A wastegate's spindle passes through the wall of a turbine housing and needs a wear-resistant pivot there. Take the housing's outer pad face as datum.

- Housing: a 15 mm hole through a 25 mm wall, with a 0.7 mm chamfer at its mouth. A 3 mm dowel is driven across the hole's edge, 18 mm in, its axis 8 mm from the hole's.
- Spindle: 9.8 mm, 316 stainless steel, swinging 32 degrees. The play shrinks when hot and must stay above 0.1 mm.
- Ends: the arm's shoulder is 27.2 mm inside the face, the lever 12 mm outside. Leave a little end play.
- Load: the lever is pulled with up to 174 N, 19 mm outside; the flap's seat pushes with 160 N, 47 mm inside.

The wall reaches about 650 C. There is no lubricant. 20,000 a year.

Both loads hang outside the wall, so I make the bush as long as the gap allows: 38.7 mm, with 0.5 mm of end play between arm and lever. It is turned from 420 stainless steel, hardened to 50 HRC and ground. At 650 C it will draw softer than that, so wear needs a hot test.

The bore is made 10 mm, 0.2 mm over the spindle. The press fit closes it by about 0.03 mm, which leaves 0.17 mm of play cold. At 650 C the 316 spindle outgrows the 420 bush by about 0.04 mm, which leaves 0.13 mm hot. The seat is 15.05 mm for a press fit, with a slim taper at its inner end to start it. Outside the wall an 18 mm head stops it against the pad. The corner under the head has a 0.6 mm radius against quench cracks, and the hole's chamfer clears it.

A press fit can loosen with heat, so a round groove of 1.6 mm radius takes the dowel and locks the bush lengthwise. The wall under it is still 1.4 mm.

The model, in FreeCAD:

```python
"""Bush. Z runs outward along the spindle; the housing's pad face is at z = 115."""

import math

import FreeCAD as App
import Part
from FreeCAD import Vector

PAD_X = 115
SPINDLE_D = 10
BUSH_D = 15
BUSH_TIGHT = 0.05
BUSH_HEAD = 18
BUSH_X = 88
LEVER_X = 127
DOWEL_X = 97
DOWEL_OFF = 8
DOWEL_D = 3

QUENCH_R = 0.6  # inside corners of hardened pieces
BUSH_SEAT_R, BUSH_END, GROOVE_D = (BUSH_D + BUSH_TIGHT) / 2, LEVER_X - 0.3, DOWEL_D + 0.2

seat = Part.makePolygon([
    Vector(SPINDLE_D / 2, 0, BUSH_X),
    Vector(BUSH_SEAT_R - 0.3, 0, BUSH_X),
    Vector(BUSH_SEAT_R, 0, BUSH_X + 1.2),
    Vector(BUSH_SEAT_R, 0, PAD_X - QUENCH_R),
])
q = QUENCH_R * (1 - math.sqrt(0.5))
corner = Part.Arc(
    Vector(BUSH_SEAT_R, 0, PAD_X - QUENCH_R),
    Vector(BUSH_SEAT_R + q, 0, PAD_X - q),
    Vector(BUSH_SEAT_R + QUENCH_R, 0, PAD_X),
).toShape()
head = Part.makePolygon([
    Vector(BUSH_SEAT_R + QUENCH_R, 0, PAD_X),
    Vector(BUSH_HEAD / 2, 0, PAD_X),
    Vector(BUSH_HEAD / 2, 0, BUSH_END),
    Vector(SPINDLE_D / 2, 0, BUSH_END),
    Vector(SPINDLE_D / 2, 0, BUSH_X),
])
profile = Part.Face(Part.Wire(seat.Edges + [corner] + head.Edges))
bush = profile.revolve(Vector(0, 0, 0), Vector(0, 0, 1), 360)

groove = Part.makeTorus(DOWEL_OFF, GROOVE_D / 2, Vector(0, 0, DOWEL_X))

result = bush.cut(groove)
Part.show(result)
```
